Design the shaft of a small outrunner motor that drives a propeller directly. Heights are from the motor's foot.

Two bearings, 4 mm bore and 4 mm wide, sit at 2.5 to 6.5 and 9 to 13 mm. Their inner rings are 5.2 mm across outside, and their corners at the bore are rounded to 0.25 mm. The motor's bell has a 5.5 mm bore from 15.2 to 19 mm and must be held square and tight. On top of it goes a propeller hub, 7 mm thick with a 5 mm bore, then an M5 x 0.8 flanged lock nut 7.1 mm high. The rotor must come out of the bearings by hand once a single fastener below is removed, and nothing may project below the foot.

The propeller pulls up with 14 N and takes 0.2 N m, at about 30,000 rpm. In a crash the nut can be hit sideways with 220 N, and the shaft must not break. Quantity: 2,400 a year.

The crash blow decides the material. At the upper bearing, 220 N x 18.5 mm over a section modulus of 5.8 mm³ gives about 700 MPa. Stainless 420, hardened and tempered to about 34 HRC, carries that and stays tough. It is turned, hardened and then ground.

The journal is 3.99 mm, so it slides through both bearings by hand. It ends in a 0.2 mm radius at the shoulder, where a sharp corner would start a crack. A 7 mm collar at 15.2 mm takes the bell, which is pressed on a 5.53 mm seat; the nut clamps hub and bell against that collar. The M5 end stands 0.7 mm above the nut, so its locking ring is fully engaged.

A 2.05 mm bore saves about 0.8 g. In the foot it is tapped M2.5, 5 mm deep, for the screw that holds the rotor in. The foot stands 0.1 mm proud of the lower bearing's face, so the retaining washer seats on the shaft and doesn't load the balls.

The part in CadQuery (millimetres):

```python
"""Motor shaft. Hollow, with the standard M5 propeller thread above and M2.5 in its foot. Hardened and tempered tough, it bears 220 N sideways on the nut."""

import cadquery as cq

TUBE_H = 13
BEARING_BORE = 4
LOW_BEARING_Z = 2.5
JOURNAL_D = BEARING_BORE - 0.01  # the shaft slides through both inner rings by hand
BELL_CEILING = 15.2
BELL_H = 19
BELL_HOLE = 5.5
END_FLOAT = 0.1  # the washer seats on the shaft's foot, so its screw doesn't load the balls
SHAFT_Z = LOW_BEARING_Z - END_FLOAT
SHAFT_TOP = 33.8
SHAFT_BORE = 2.05
SHAFT_TAP = 5
COLLAR_D, COLLAR_Z, RACE_D, ROOT_R, PRESS = 7, 14, 5.1, 0.2, 0.03

LEAD_IN = 0.3
SEAT_TOP = BELL_H - 0.3

result = (
    cq.Workplane("XZ")
    .moveTo(2, SHAFT_TOP)
    .lineTo(2.5, SHAFT_TOP - 0.5)
    .lineTo(2.5, SEAT_TOP)
    .lineTo((BELL_HOLE + PRESS) / 2, SEAT_TOP - 0.5)
    .lineTo((BELL_HOLE + PRESS) / 2, BELL_CEILING)
    .lineTo(COLLAR_D / 2, BELL_CEILING)
    .lineTo(COLLAR_D / 2, COLLAR_Z)
    .lineTo(RACE_D / 2, COLLAR_Z)
    .lineTo(RACE_D / 2, TUBE_H)
    .lineTo(JOURNAL_D / 2 + ROOT_R, TUBE_H)
    .tangentArcPoint((JOURNAL_D / 2, TUBE_H - ROOT_R), relative=False)
    .lineTo(JOURNAL_D / 2, SHAFT_Z + LEAD_IN)
    .lineTo(JOURNAL_D / 2 - LEAD_IN, SHAFT_Z)
    .lineTo(1.25, SHAFT_Z)
    .lineTo(1.25, SHAFT_Z + SHAFT_TAP)
    .lineTo(SHAFT_BORE / 2, SHAFT_Z + SHAFT_TAP)
    .lineTo(SHAFT_BORE / 2, SHAFT_TOP - 0.4)
    .lineTo(SHAFT_BORE / 2 + 0.4, SHAFT_TOP)
    .close()
    .revolve(360, (0, 0), (0, 1))
)
```
